Inside the hollow middle post of a machine base, an air filter (420 g) and a dump valve (220 g) must stand back to back above the floor plate. Take the floor, the filter's back face and its centre line as datums. The filter has two M4 threads at 138 mm height, 20 mm to each side; its head reaches 152 mm and its drains hang down to 25 mm. The valve sits behind, with M4 threads on the centre line at 50 and 90 mm, and its silencer ends 18 mm above the floor. The floor has two M5 threads 30 mm behind the filter's back, 22 mm to each side. Someone unscrewing a bowl may pull forward with 50 N at the filter's screws. Ten a year, for clean dry indoor air.

One upright sheet can carry both units, one on each face, so a simple angle does the job. It is laser cut from 3 mm aluminium, bent once and anodised. The wall is 70 mm wide and 152 mm high, level with the top of the filter's head.

The foot is 45 mm long and points backward under the valve, which leaves the space below the bowls free for their drains. A 50 N pull at 138 mm gives 6.9 N·m. That is about 66 MPa at the bend and under 80 MPa across the foot's two screw holes, well below the sheet's yield. The holes are plain clearance holes, 4.5 mm for the two units and 5.5 mm for the floor screws, because all the threads are in the neighbours.

The model, in OpenSCAD:

```openscad
// Filter bracket.

$fn = 96;
eps = 0.01;

CLEARANCE_4 = 4.5;
CLEARANCE_5 = 5.5;
PLATE = 3;

function pair(apart, middle = 0) = [middle - apart / 2, middle + apart / 2];
function grid(firsts, seconds) = [for (b = seconds, a = firsts) [a, b]];
function arc(centre, r, from, to, steps = $fn / 4) =
    [for (k = [0 : steps])
        let (a = from + (to - from) * k / steps)
        centre + r * [cos(a), sin(a)]];

FILTER_HOLES = grid(pair(40), [138]);         // y, z
FILTER_FOOT_SCREWS = grid([-30], pair(44));   // x, y
DUMP_HOLES = grid([0], pair(40, 70));         // y, z

// A bent sheet: the foot lies on z = 0, the outer face of the wall stands at x = 0.
module angle(width, foot, height, t = PLATE) {
    bend = 2 * t;
    centre = [-bend, bend];
    rotate([90, 0, 0])
        linear_extrude(height = width, center = true)
            polygon(concat(
                [[-foot, 0]],
                arc(centre, bend, -90, 0),
                [[0, height], [-t, height]],
                arc(centre, bend - t, 0, -90),
                [[-foot, t]]
            ));
}

module drill(d, depth) {
    translate([0, 0, -eps])
        cylinder(d = d, h = depth + 2 * eps);
}

difference() {
    angle(70, 45, 152);

    for (p = concat(FILTER_HOLES, DUMP_HOLES))
        translate([-PLATE, p[0], p[1]])
            rotate([0, 90, 0])
                drill(CLEARANCE_4, PLATE);

    for (p = FILTER_FOOT_SCREWS)
        translate([p[0], p[1], 0])
            drill(CLEARANCE_5, PLATE);
}
```
